- Closes one side of a machine base and carries the air preparation unit outside it.
- x runs from the middle of the side, heights from the bench.
- Fixing: M5 threads in two 40 mm corner posts, at x ±170, heights 57 and 113. The posts' outer faces are 400 mm apart.
- Above: a 12 mm plate, its top at 170. Below: a strip that passes out under the cover, its top at 16.
- Air unit: 0.6 kg, centred about 30 mm out from the wall, on two M6 screws at x −68 and 22, height 140. They are driven from outside with no access behind.
- Openings: cable grommet for a 30 mm hole at (−124, 112); tube grommets for 14 mm holes at (145, 70) and (2, 60).
- Workshop air, some oil and water from the filter. 30 a year.

The load is small: 6 N at 30 mm is 0.18 N m, shared by two screws. A flat 1.5 mm sheet of 304 carries it and needs no paint where the filter drips.

The outline is 356 x 151 mm, from height 17 to 168. That clears the strip below by 1 mm, overlaps the edge of the upper plate by 10 mm and laps each post by 18 mm.

1.5 mm is too thin to tap M6, and nobody can hold a nut behind. The two holes are therefore 8.75 mm, +0.08/0, for clinch nuts pressed in from inside; they must be the hardened kind made for stainless sheet. Holes of 8.7 mm would be 0.05 mm too small, and a nut's shank might not enter.

Everything is cut by laser in one pass, with 5.5 mm holes for the M5 screws. The edges are then dressed, as hands touch them at every service.

The model, in FreeCAD:

```python
"""Rear cover."""

import FreeCAD as App
import Part
from FreeCAD import Vector

CLEARANCE = {3: 3.4, 4: 4.5, 5: 5.5, 6: 6.6, 10: 11, 12: 13.5}
CLINCH_HOLE = {4: 5.4, 6: 8.75}  # +0.08/0


def grid(xs, ys):
    return [(x, y) for y in ys for x in xs]


def shifted(points, by, sign=1):
    return [(x + sign * by[0], y + sign * by[1]) for x, y in points]


DECK = 170  # top of the upper plate, from the bench
DECK_SIZE = 400
COVER_T, COVER_W, COVER_Z = 1.5, 356, (17, 168)
COVER_INSET, COVER_ROWS = 30, (57, 113)
COVER_SCREWS = grid((COVER_INSET - DECK_SIZE / 2, DECK_SIZE / 2 - COVER_INSET), COVER_ROWS)
CABLE_PORT, CABLE_PORT_D = (76, 112), 30  # x and height; from here to AIR_UNIT_SCREWS, x runs from the left post's outer face, seen from outside
AIR_PORTS, AIR_PORT_D = [(345, 70), (202, 60)], 14  # oiled and dry air
AIR_UNIT_AT = (177, -32, DECK - 55)
AIR_UNIT_SCREWS = grid((AIR_UNIT_AT[0] - 45, AIR_UNIT_AT[0] + 45), (DECK - 30,))


def holes(points, d):
    return [Part.makeCylinder(d / 2, COVER_T + 2, Vector(x, y, -1)) for x, y in points]


def cover_plate():
    """x from the middle of the side, seen from outside, y the height above the bench."""
    plate = Part.makeBox(COVER_W, COVER_Z[1] - COVER_Z[0], COVER_T, Vector(-COVER_W / 2, COVER_Z[0], 0))
    plate = plate.makeFillet(2, [e for e in plate.Edges if e.BoundBox.ZLength > COVER_T / 2])
    cutters = holes(COVER_SCREWS, CLEARANCE[5])
    for points, d in (([CABLE_PORT], CABLE_PORT_D), (AIR_PORTS, AIR_PORT_D), (AIR_UNIT_SCREWS, CLINCH_HOLE[6])):
        cutters += holes(shifted(points, (DECK_SIZE / 2, 0), -1), d)
    return plate.cut(cutters)


result = cover_plate()
Part.show(result)
```
